- Holds the upper end of a hardened 2 mm gear pin in the plastic roof of a servo.
- Seat: a bored hole, 5.0 mm across and 2.6 mm deep, in a boss 8 mm across.
- The boss's face lies 0.5 mm above the gear on the pin. The gear needs 0.2 mm of end play and must not rub on plastic.
- The pin ends 2.9 mm above the gear. It slides in from the gear's side when the roof is fitted, blind.
- Side load: up to 360 N at stall, a quarter of that for long spells.
- Greased, with engine vibration.
- 20,000 a year, two in each servo.

A 2 mm pin under 360 N would bed into plastic, so the bush spreads the load. On the pin it bears over 2 x 2.2 mm, 82 MPa. On the roof it bears over 5 x 2.2 mm, 33 MPa, and both are peaks.

It is turned from C360 brass, which cuts freely and runs well against a steel gear. The bore is reamed to 2.005 mm, so the pin slides in but hardly tilts. The outside is knurled to a mean of 5.04 mm and grips the 5 mm hole through vibration.

A flange 5.8 mm across and 0.3 mm thick sits on the boss. It takes up 0.3 of the 0.5 mm gap, leaves the 0.2 mm of end play, and is the face that the gear runs against. Chamfers of 0.3 mm lead the bush into its hole and the pin into the bore.

CAD program (CadQuery, mm):

```python
"""Pin bush."""

import cadquery as cq

LEAD_IN = 0.3
BUSH_D, BUSH_H, BUSH_BORE, BUSH_PRESS, FLANGE_D, FLANGE_T = 5, 2.8, 2.005, 0.04, 5.8, 0.3
height = BUSH_H

flange = cq.Workplane("XY").circle(FLANGE_D / 2).extrude(FLANGE_T)

sleeve = (
    cq.Workplane("XY")
    .circle((BUSH_D + BUSH_PRESS) / 2)
    .extrude(height)
    .faces(">Z")
    .edges()
    .chamfer(LEAD_IN)
    .union(flange)
    .faces("<Z")
    .workplane()
    .hole(BUSH_BORE)
    .faces("<Z")
    .edges(cq.selectors.RadiusNthSelector(0))
    .chamfer(LEAD_IN)
)

result = sleeve
```
